Tie the two hanging brackets of a suspension pivot together, across the vehicle. Twelve a year: one before and one behind each of six pivots, all to one drawing.

- Datum: outboard face of the inner bracket (across = 0) and the pivot axis (height = 0).
- The plate's near face stands 85 mm before or behind the pivot axis.
- The outer bracket's inboard face is at 474 mm across. Both brackets are 6 mm plate, 380 mm or more wide at height 300 mm, where the inner one leaves the frame.
- The side rail's underside is at height 400 mm, from 374 to 474 mm across.
- An arm 120 mm square, centred at 294 mm across, passes through. It sweeps 84 mm above and below the axis here, and is fitted from below.
- A spring strut, 125 mm in diameter and centred at 294 mm across, dips to height 368 mm.
- Cables and hoses, a 50 mm bundle, pass at 84 mm across and height 299 to 310 mm.
- Thrust along the pivot axis: 5 kN, from a skidding wheel.
- Wet and muddy.

Alone, a bracket would bend sideways: 5,000 N × 300 mm on a 380 × 6 mm section is about 660 N/mm², far past yield. A plate standing across the vehicle makes the two brackets work as a portal frame.

Since the arm must enter from below, the lower edge is an arch. Its crown is at height 170 mm, well clear of the arm's 84 mm sweep, and its two feet run down the brackets to 15 mm below the axis. The top edge has a notch down to 330 mm, which lets the strut dip to 368. That leaves a band 160 mm deep between crown and notch to carry the bending.

A 90 mm hole at height 310 mm passes the line bundle, including the pivots where it runs about 10 mm lower. There only 9 mm is left under the bundle, and a coolant hose or the 350 V motor cable that sags or shakes would chafe on a bare laser-cut edge. So a rubber edge trim for 5 mm plate, 283 mm long, is pressed round the hole after painting, before the lines are drawn in, with its joint at the top. It may be 3 mm thick over the edge, which leaves 6 mm under the bundle. The trim is bought by the metre, and the model shows the plate without it. Notch and arch are needed on one side of the pivot only, but using them on both keeps a single drawing. The plate is 5 mm S355, laser cut and welded in.

The model, in CadQuery:

```python
"""Bracket web. An arch before the pivot and one behind it tie the two brackets against the bearings' thrust.

x runs outboard from the vehicle's centre line: the inner bracket's face, across = 0, is at x = 476. y is the height above the pivot axis.
"""

import cadquery as cq

PIVOT_Z = 475
RAIL_W = 100
RAIL_H = 150
FRAME_Y = 950
FRAME_TOP = 1025
FRAME_LOW = FRAME_TOP - RAIL_H
KEEL_Y = 445
KEEL_W = 50
INNER_BRACKET_T = 6
WEB_T = 5
WEB_HOLE = (560, 310)  # a rubber edge trim goes round it after painting


def plate(corners, thickness):
    """A plate through corners (x, y), or (x, y, radius) where they are round."""
    piece = cq.Workplane("XY").polyline([c[:2] for c in corners]).close().extrude(thickness)
    for x, y, radius in (c for c in corners if len(c) > 2):
        piece = piece.edges(cq.selectors.NearestToPointSelector((x, y, thickness / 2))).fillet(radius)
    return piece


inner, top = KEEL_Y + KEEL_W / 2 + INNER_BRACKET_T, FRAME_LOW - PIVOT_Z
arch = [(inner, -15), (inner + 25, -15), (inner + 140, 170, 30), (FRAME_Y - 140, 170, 30), (FRAME_Y - 25, -15), (FRAME_Y, -15)]
under_strut = [(FRAME_Y, top), (FRAME_Y - RAIL_W, top), (FRAME_Y - RAIL_W - 20, 330, 20), (690, 330, 20), (640, top, 20), (inner, top)]

result = (
    plate(arch + under_strut, WEB_T)
    .faces(">Z")
    .workplane(origin=(0, 0, 0))
    .pushPoints([WEB_HOLE])
    .hole(90)
)
```
